The upper layer of a robot's electronics, 3 kg in all, is wired on a bench and lowered into its box as one unit.

Datum: x = 0 on the rearmost frame, y = 0 on the centre plane.

- Passes an opening x -318 to 112, y ±200
- Rests on M6 lugs at x -296 and 84, y ±189
- Frames at x -245, -135 and 0, 6 thick, reach in to y ±194
- Lid ties, 36 across, at (-245, 0), (-135, 0), (0, ±86)
- Cable glands, passed on the way down, reach forward to x 101 at y 32, 64, 130 and 162
- M4 pairs along x, centre and half spacing: (58, 48) 35; (-60, 48) 35; (-175, 48) 35; (-190, -114) 82; (-205, 150) 52; (-60, -14) 25
- M4 pairs along y: (-62, -110) 57; (60, -85) 72
- Fan at (-190, -17), M4 at ±25, blows through
- Circuit board at (-70, 140), M3 at ±45, ±31
- Leads pass down near (-266, 70)
- Dry; 100 a year

A flat plate does the whole job, so there is no bend. I take 5052 sheet, 3 mm thick and 412 x 394 mm, which leaves at least 3 mm a side in the opening and 1 mm to the cable glands. As a strip on its lugs, 380 mm apart, it sees 30 x 380 / 8 / 591 = 2.4 MPa from the units' weight. The openings and a rough road can multiply that many times.

The outline follows what it passes on its way down. Six edge notches, 7 deep, clear the frames, and four holes of 40 go over the tie heads with 2 mm all round. A 56 mm hole lets the fan blow through, and a 56 x 90 window with round corners takes the leads to the layer below. The window's bare edge would chafe them on a rough road, so I have it deburred and lined with about 270 mm of nylon edge trim for 3 mm sheet, glued on before the leads go in. The trim is slotted, to follow the corners' 12 mm radius. The trim may reach no more than 5 mm over the sheet, as the nearest tie's hole is only 5.3 mm from the window.

Twenty holes take M4 clinch nuts, so units can be changed from above without reaching under the tray. The board's four M3 holes are tapped in the sheet. Laser cutting makes all the openings in one set-up, and deburring and tapping follow.

The model, in CadQuery:

```python
"""Electronics tray. Its underside lies at z = 302, measured from the ground."""

import math

import cadquery as cq

CLEAR = {3: 3.4, 4: 4.5, 5: 5.5, 6: 6.6, 8: 9, 10: 11}  # ISO 273 clearance holes
CLINCH_HOLE = {4: 5.4, 5: 6.4, 6: 8.7}  # self-clinching nuts
RIB_T = 6
FRAME_X = (-245, -135, 0)
TIE_Y = 86
TIE_HEAD = (36, 25)
TIES = [(FRAME_X[0], 0), (FRAME_X[1], 0), (FRAME_X[2], -TIE_Y), (FRAME_X[2], TIE_Y)]
PARTITION_BOSS_Y = (48, 146)
LUG_HOLE_Y = 189
TRAY_X, TRAY_Z, TRAY_LUG_X, TRAY_Y, TRAY_T = (-312, 100), 302, (-296, 84), 197, 3
UNITS = {"Servo drive": (130, 90, 42), "Contactor": (56, 50, 58), "Main fuse": (56, 56, 28), "Branch fuse": (56, 56, 28), "Computer": (150, 120, 56), "Converter": (110, 62, 30),
         "Safety relay": (90, 45, 60), "Release relay": (70, 40, 36), "Router": (100, 70, 30), "Inertial unit": (36, 36, 22), "Barrier": (130, 80, 28)}
TRAY_UNITS = [*[(name, x, PARTITION_BOSS_Y[0], 0) for name, x in (("Main fuse", 58), ("Contactor", -60), ("Branch fuse", -175))], ("Computer", -190, -114, 0), ("Safety relay", -205, 150, 0),
              ("Router", -62, -110, 90), ("Inertial unit", -60, -14, 0), ("Barrier", 60, -85, 90)]
UNIT_EAR = 7
POWER_BOARD_AT = (-70, 140)
POWER_BOARD_HOLES = (45, 31)
TRAY_WINDOW_AT = (-266, 70)
TRAY_WINDOW = (56, 90)  # deburred and lined with slotted edge trim, which reaches 5 at most over the sheet
FAN_AT = (-190, -17)
FAN_HOLES = 25
FAN_EYE = 56


def corners(x, y):
    return [(i * x, j * y) for i in (-1, 1) for j in (-1, 1)]


def rounded_plates(spots, width, height, radius):
    """Plates as thick as the tray, with rounded corners, centred on the spots."""
    return (
        cq.Workplane("XY", origin=(0, 0, TRAY_Z))
        .pushPoints(spots)
        .rect(width, height)
        .extrude(TRAY_T)
        .edges("|Z")
        .fillet(radius)
    )


def ear_holes(name, x, y, turn):
    reach = UNITS[name][0] / 2 + UNIT_EAR
    angle = math.radians(turn)
    return [(x + s * reach * math.cos(angle), y + s * reach * math.sin(angle)) for s in (-1, 1)]


lug_holes = lambda xs: [(x, s * LUG_HOLE_Y) for x in xs for s in (-1, 1)]
TRAY_SEATS = [spot for unit in TRAY_UNITS for spot in ear_holes(*unit)]
FAN_SEATS = [(FAN_AT[0] + x, FAN_AT[1] + y) for x, y in corners(FAN_HOLES, FAN_HOLES)]
POWER_POSTS = [(POWER_BOARD_AT[0] + x, POWER_BOARD_AT[1] + y) for x, y in corners(*POWER_BOARD_HOLES)]

tray = (
    rounded_plates([(sum(TRAY_X) / 2, 0)], TRAY_X[1] - TRAY_X[0], 2 * TRAY_Y, 5)
    .cut(rounded_plates([(x, s * TRAY_Y) for x in FRAME_X for s in (-1, 1)], RIB_T + 8, 14, 3))
    .cut(rounded_plates([TRAY_WINDOW_AT], *TRAY_WINDOW, 12))
)

result = (
    tray.faces(">Z")
    .workplane(origin=(0, 0, 0))
    .pushPoints([FAN_AT])
    .hole(FAN_EYE)
    .pushPoints(TIES)
    .hole(TIE_HEAD[0] + 4)
    .pushPoints(lug_holes(TRAY_LUG_X))
    .hole(CLEAR[6])
    .pushPoints(TRAY_SEATS + FAN_SEATS)
    .hole(CLINCH_HOLE[4])
    .pushPoints(POWER_POSTS)
    .hole(3)
)
```
